- Gives the open end of a thin brass tube something to be screwed by. The tube holds a magnet and hangs between two arms of a clock's pendulum.
- Tube: 8 mm outside, 7 mm bore, bent to a radius of 135.5 mm right up to its ends.
- Arm: 2 mm thick, flat against the tube's end, countersunk for an M2 × 6 screw on the tube's axis.
- The magnet or its counterweight starts 5.7 mm inside the tube and must not be pushed by the screw.
- The loaded tube weighs about 25 g, carried at both ends; it swings gently for years.
- Two per clock, 20,000 a year.

Each end carries little over 0.1 N, so a glued plug is ample and the thin tube needs no thread. It is turned from free-cutting brass C360 and tapped M2 right through, which avoids a blind hole.

The diameter is 6.8 mm, leaving 0.1 mm all round for glue. That also lets a straight plug enter the curved bore, but only just. The plug sits square to the tube's end, and 5.1 mm in, where its 0.4 mm chamfer begins, the bend has departed from straight by 5.1² / (2 × 135.5) = 0.10 mm. On the axis it would touch there; set 0.05 mm toward the inside of the bend, it keeps about 0.05 mm clear. The chamfer also leads it in.

The screw passes 2 mm of arm and so reaches 4 mm into the plug, two diameters of thread. The remaining 1.5 mm keeps its tip away from the magnet.

CAD program (FreeCAD, mm):

```python
"""Plug."""

import FreeCAD as App
import Part
from FreeCAD import Vector

M2 = 2
PLUG_D = 6.8
PLUG_L = 5.5
PLUG_OUTLINE = [(PLUG_D, 0), (PLUG_D, PLUG_L - 0.4), (PLUG_D - 0.8, PLUG_L)]

points = [(0, 0), *[(d / 2, z) for d, z in PLUG_OUTLINE], (0, PLUG_L), (0, 0)]

profile = Part.Face(Part.makePolygon([Vector(x, 0, z) for x, z in points]))
plug = profile.revolve(Vector(0, 0, 0), Vector(0, 0, 1), 360)

result = plug.cut(Part.makeCylinder(M2 / 2, PLUG_L))
Part.show(result)
```
